The thigh of a small walking robot joins hip to knee and houses the knee's drive. The datum is the hip's side-to-side axis at the leg's middle. The hip's housing is 17 mm wide about that middle and 14.5 mm thick, with 3.5 mm corners. It reaches 10.5 mm forward and 21.5 mm back. Its drive's lead, 1.1 mm thick, runs back under it. A second housing with the same corners lies across its top, from 10.5 mm inboard to 21.5 mm outboard, its underside 7.25 mm above the axis. The first housing's 1.5 mm thick horn starts 19.2 mm outboard, and a 5 mm pin is pressed in inboard. The thigh swings 70 degrees forward and 30 back. The knee axis is 24 mm lower and 1 mm back. Its drive is 23 x 11.5 mm with 32 mm ears that seat 8.5 mm outboard, and its output is 6 mm from the end where the lead leaves. The shin's fork straddles the knee's sleeve, with its inner faces 9 mm inboard and 19.2 mm outboard, and its pin turns with a 3.92 mm journal in the sleeve's inboard wall. Three flat leads, 3.3 mm wide, rise behind the leg and must be held there by a 2.5 x 1 mm cable tie. A crouch loads the knee with 0.07 N m. The drive runs warm. 200 are needed each year.

With only 24 mm between the axes, swing room sets the layout. The knee's sleeve is 14.5 mm thick, so its top is 16.75 mm below the hip axis. At 30 degrees back the hip housing's rear corner comes down to 15.8 mm just behind the sleeve's end, and passes it with about 2 mm. The hip's lead takes 1.1 mm of that where it lies close under the housing, so about 1 mm is left.

The fork's bridge is 3.2 mm thick and 13.55 mm from the axis. The housing's front corners sweep 11.4 mm and clear it by 2.1 mm.

The drive lies with its lead end to the rear, where the other leads rise. On that end stands a 5 mm wide bar on two legs, with a gap of 3.2 x 1.4 mm for the tie.

The outboard cheek, 4 mm thick, has a horn pocket open at its tip. The inboard one, 3.2 mm thick, takes the pin. Both tips are round to 6.6 mm about the axis, and pass under the hip's upper housing with about 0.8 mm.

Fork and sleeve are one ABS print, which stands the drive's warmth. It is printed front down, on the sleeve's flat end and with support under the fork, so that the layers run round the fork and the tie's bar comes out on top.

CAD program (CadQuery, mm):

```python
"""Thigh left."""

import math
import cadquery as cq

SERVO_L, SERVO_W = 23, 11.5
SERVO_AXIS = 6  # output from the lead's end of the case
SERVO_DOWN = 14.5
EARS_L = 32
EAR_PITCH = 27.8
CORE_D = 1.1
SERVO_MID = SERVO_AXIS - SERVO_L / 2
EAR_HOLES = [(SERVO_MID + s * EAR_PITCH / 2, 0) for s in (1, -1)]
HORN_HUB, HORN_ROOT, HORN_TIP, HORN_REACH, HORN_T = 7, 5.6, 3.8, 13, 1.5
HORN_TOP = 12.2
FIT = 0.15  # a side, where a part is pushed into a print
FLOOR_PLAY = 0.3  # under a servo, so that its ears seat first
LEAD_IN = 0.4
SCREW_PILOT = 1.6
EAR_PILOT_DEPTH = 4.8
SLEEVE_T, SLEEVE_DEPTH = 14.5, 17
SLEEVE_LONG = EARS_L / 2 - SERVO_MID  # from the axis to the far end
EARS_AT = SLEEVE_DEPTH / 2
PLUG_WAY_W = 4.4  # window that a servo's plug is threaded through
GROOVE_W, GROOVE_DEPTH, BOSS_DEPTH = 3 * CORE_D + 0.6, CORE_D + 0.3, 5.3
JOG = 0.5
JOG_DEPTH = 10
PRY_W, PRY_DEPTH, PRY_SLOT = 2, 1.2, 5.5
CHEEK = 4
IDLER_CHEEK = 3.2
FORK_PLAY = 0.5
IDLER_FACE = -EARS_AT - FORK_PLAY
HORN_FACE = HORN_TOP - HORN_T  # from the ears to the face that the horn is let into
DRIVE_FACE = EARS_AT + HORN_FACE
FORK_FROM, FORK_TO = IDLER_FACE - IDLER_CHEEK, DRIVE_FACE + CHEEK
HORN_WEB, HORN_CLEAR, HORN_SINK = 1, 2.8, 5.6
HORN_FIT, HORN_END_PLAY = 0.1, 0.15
PIN_BORE = 5
PIN_SINK = 0.5
PIN_HOLE = 4
PIN_CHAMFER = 0.3
PITCH_EDGE = 1.5
WEB = 2.4
THIGH_L, KNEE_BACK, KNEE_CORNER = 24, 1, 2
THIGH_R, THIGH_BRIDGE, THIGH_TAPER, THIGH_CORNER, THIGH_EDGE = 6.6, 3.2, 2.5, 5, 1.4
BAR_W = 5
BAR_T = 2
SADDLE_GAP = 1.4
SADDLE_L = 3.2
SADDLE_LEG = 2
THIGH_SADDLE_X = 3
LOW = (True, True, False)
X, Y, Z = cq.Vector(1, 0, 0), cq.Vector(0, 1, 0), cq.Vector(0, 0, 1)


def ears(centre, out, along):
    """The plane of a servo's ears, from its sleeve's middle: z along the output, x toward the lead or along the horn."""
    return cq.Plane(cq.Vector(centre) + out * EARS_AT, along, out)


def placed(part, plane):
    """The part, moved from the origin's frame into the plane's."""
    return cq.Workplane(obj=part.val().moved(plane.location))


def tangent(point, centre, radius, turn):
    """Where a line from the point touches the circle; turn 1 goes anticlockwise round it."""
    dx, dy = point[0] - centre[0], point[1] - centre[1]
    angle = math.atan2(dy, dx) + turn * math.acos(radius / math.hypot(dx, dy))
    return centre[0] + radius * math.cos(angle), centre[1] + radius * math.sin(angle)


def sleeve(corner, edge):
    """The outside of a servo's sleeve, rounded at its corners and round its closed face."""
    return (
        cq.Workplane(origin=(SERVO_MID, 0, 0))
        .rect(EARS_L, SLEEVE_T)
        .extrude(-SLEEVE_DEPTH)
        .edges("|Z")
        .fillet(corner)
        .faces("<Z")
        .edges()
        .fillet(edge)
    )


def servo_pocket():
    """Room for a servo, its ear screws, its lead and the idler pin's journal. The lead leaves by the end."""
    length, width, depth = SERVO_L + 2 * FIT, SERVO_W + 2 * FIT, SERVO_DOWN + FLOOR_PLAY
    room = cq.Workplane(origin=(SERVO_MID, 0, 0)).rect(length, width).extrude(-depth)
    flare = 2 * LEAD_IN * math.tan(math.radians(30))
    lead_in = (
        cq.Workplane(origin=(SERVO_MID - JOG / 2, 0, -LEAD_IN))
        .rect(length + JOG, width)
        .workplane(offset=LEAD_IN)
        .rect(length + JOG + flare, width + flare)
        .loft(ruled=True)
    )
    # the far wall stands back, down to its ramp
    far = SERVO_MID - length / 2
    far_wall = (
        cq.Workplane("XZ")
        .polyline([(0, 0), (far - JOG, 0), (far - JOG, -JOG_DEPTH), (far, -JOG_DEPTH - 2 * JOG), (0, -JOG_DEPTH - 2 * JOG)])
        .close()
        .extrude(width / 2, both=True)
    )
    # groove that the lead slides down, in line with its outlet; it deepens under the boss
    boss, foot = SERVO_AXIS - JOG + CORE_D + 0.1, SERVO_AXIS + GROOVE_DEPTH
    groove = (
        cq.Workplane("XZ")
        .polyline([(0, 0), (0, -depth), (foot, -depth), (foot, boss - foot - BOSS_DEPTH), (boss, -BOSS_DEPTH), (boss, 0)])
        .close()
        .extrude(GROOVE_W / 2, both=True)
    )
    # the ears' way in
    way_in = cq.Workplane(origin=(SERVO_MID - JOG / 2, 0, 0)).box(
        EARS_L + JOG + 2 * FIT, width, HORN_FACE + CHEEK, centered=LOW
    )
    pilots = cq.Workplane().pushPoints(EAR_HOLES).circle(SCREW_PILOT / 2).extrude(-EAR_PILOT_DEPTH)
    outlet = cq.Workplane(origin=(SERVO_AXIS, 0, -depth)).box(10, width, PLUG_WAY_W, centered=LOW)
    journal = (
        cq.Workplane("XZ", origin=(0, 0, -SLEEVE_DEPTH))
        .polyline([
            (0, 0),
            (PIN_HOLE / 2 + PIN_CHAMFER, 0),
            (PIN_HOLE / 2, PIN_CHAMFER),
            (PIN_HOLE / 2, SLEEVE_DEPTH - SERVO_DOWN),
            (0, SLEEVE_DEPTH - SERVO_DOWN),
        ])
        .close()
        .revolve(360, (0, 0, 0), (0, 1, 0))
    )
    for tool in (lead_in, far_wall, groove, way_in, pilots, outlet, journal):
        room = room.union(tool)
    for reach, deep in ((2 * SERVO_AXIS, PRY_DEPTH), (PRY_SLOT, SLEEVE_DEPTH - depth)):
        room = room.union(cq.Workplane(origin=(reach / 2, 0, -depth)).rect(reach, PRY_W).extrude(-deep))
    return room


def saddle():
    """A bar on two legs that a cable tie is threaded under. It stands on z = 0, and the leads run over it along y."""
    return (
        cq.Workplane()
        .box(BAR_W, SADDLE_L + 2 * SADDLE_LEG, SADDLE_GAP + BAR_T, centered=LOW)
        .edges("|X and >Z")
        .fillet(SADDLE_LEG - LEAD_IN)
        .cut(cq.Workplane().box(BAR_W, SADDLE_L, SADDLE_GAP, centered=LOW))
    )


def horn_seat():
    """The horn's pocket and its screw's hole. The pocket is open to the cheek's tip, and the idler's bore is in line."""
    outer = HORN_FACE + CHEEK
    tip = HORN_REACH - HORN_TIP / 2 + HORN_END_PLAY
    root_y, tip_y = HORN_ROOT / 2 + HORN_FIT, HORN_TIP / 2 + HORN_FIT
    mouth = HORN_HUB / 2 + HORN_FIT
    flare = mouth + 2 * LEAD_IN
    outline = (
        cq.Sketch()
        .circle(mouth)
        .polygon([(0, -root_y), (tip, -tip_y), (tip, tip_y), (0, root_y), (0, -root_y)])
        # flared way in for the hub
        .polygon([(0, -mouth), (0, mouth), (-HORN_REACH, flare), (-HORN_REACH, -flare), (0, -mouth)])
        .push([(tip, 0)])
        .circle(tip_y)
        .reset()
        .clean()
    )
    pocket = cq.Workplane(origin=(0, 0, HORN_FACE)).placeSketch(outline).extrude(HORN_T)
    clear = cq.Workplane(origin=(0, 0, outer)).circle(HORN_CLEAR / 2).extrude(-CHEEK)
    sink = cq.Workplane(origin=(0, 0, outer)).circle(HORN_SINK / 2).extrude(-(CHEEK - HORN_T - HORN_WEB))
    bore = (
        cq.Workplane("XZ", origin=(0, 0, FORK_FROM - EARS_AT))
        .polyline([
            (0, 0),
            (PIN_BORE / 2 + PIN_SINK, 0),
            (PIN_BORE / 2, PIN_SINK),
            (PIN_BORE / 2, IDLER_CHEEK - LEAD_IN),
            (PIN_BORE / 2 + LEAD_IN, IDLER_CHEEK),  # the pin's barb comes out here
            (0, IDLER_CHEEK),
        ])
        .close()
        .revolve(360, (0, 0, 0), (0, 1, 0))
    )
    return pocket.union(clear).union(sink).union(bore)


def fork(right, left, radius, bridge, corner, edge):
    """A fork about the y axis, its bridge above, its horn in the cheek at +y. right, left: where a cheek's edges start, at the bridge's top."""
    top = right[1]
    ends = tangent(left, (0, 0), radius, 1), tangent(right, (0, 0), radius, -1)
    cheek = (
        cq.Workplane("XZ", origin=(0, FORK_TO, 0))
        .moveTo(*ends[1])
        .lineTo(*right)
        .lineTo(*left)
        .lineTo(*ends[0])
        .threePointArc((0, -radius), ends[1])
        .close()
        .extrude(FORK_TO - FORK_FROM)
    )
    under, tip = top - bridge, -2 * radius
    yoke = (
        cq.Workplane("YZ")
        .polyline([
            (FORK_FROM, tip), (IDLER_FACE, tip), (IDLER_FACE, under), (DRIVE_FACE, under),
            (DRIVE_FACE, tip), (FORK_TO, tip), (FORK_TO, top), (FORK_FROM, top),
        ])
        .close()
        .extrude(2 * SLEEVE_T, both=True)
        .edges("|X and >Z")
        .fillet(corner)
        .edges(cq.selectors.BoxSelector((-1, IDLER_FACE - 0.1, under - 0.1), (1, DRIVE_FACE + 0.1, under + 0.1)))
        .fillet(1)
    )
    return (
        cheek.intersect(yoke)
        .faces("<Y or >Y")
        .edges("not >Z")
        .fillet(edge)
        .cut(placed(horn_seat(), ears((0, 0, 0), Y, Z)))
    )


KNEE_SERVO = ears((0, KNEE_BACK, -THIGH_L), X, Y)
THIGH_SADDLE = cq.Plane((THIGH_SADDLE_X, KNEE_BACK + EARS_L - SLEEVE_LONG, -THIGH_L), (-1, 0, 0), (0, 1, 0))


def make_thigh_left():
    reach = THIGH_L - SLEEVE_T / 2
    hip = fork((THIGH_R - THIGH_TAPER, reach), (-THIGH_R, reach), THIGH_R, THIGH_BRIDGE, THIGH_CORNER, THIGH_EDGE)
    # web that blunts the groove between fork and sleeve
    web = cq.Workplane(origin=(PITCH_EDGE / 2, -THIGH_TAPER / 2, -reach)).box(
        SLEEVE_DEPTH - PITCH_EDGE - 0.4, 2 * THIGH_R - THIGH_TAPER - 0.2, WEB
    )
    return (
        placed(hip, cq.Plane((0, 0, 0), (0, 1, 0), (0, 0, -1)))
        .union(web)
        .union(placed(sleeve(KNEE_CORNER, PITCH_EDGE), KNEE_SERVO))
        .cut(placed(servo_pocket(), KNEE_SERVO))
        .union(placed(saddle(), THIGH_SADDLE))
    )


result = make_thigh_left()
```
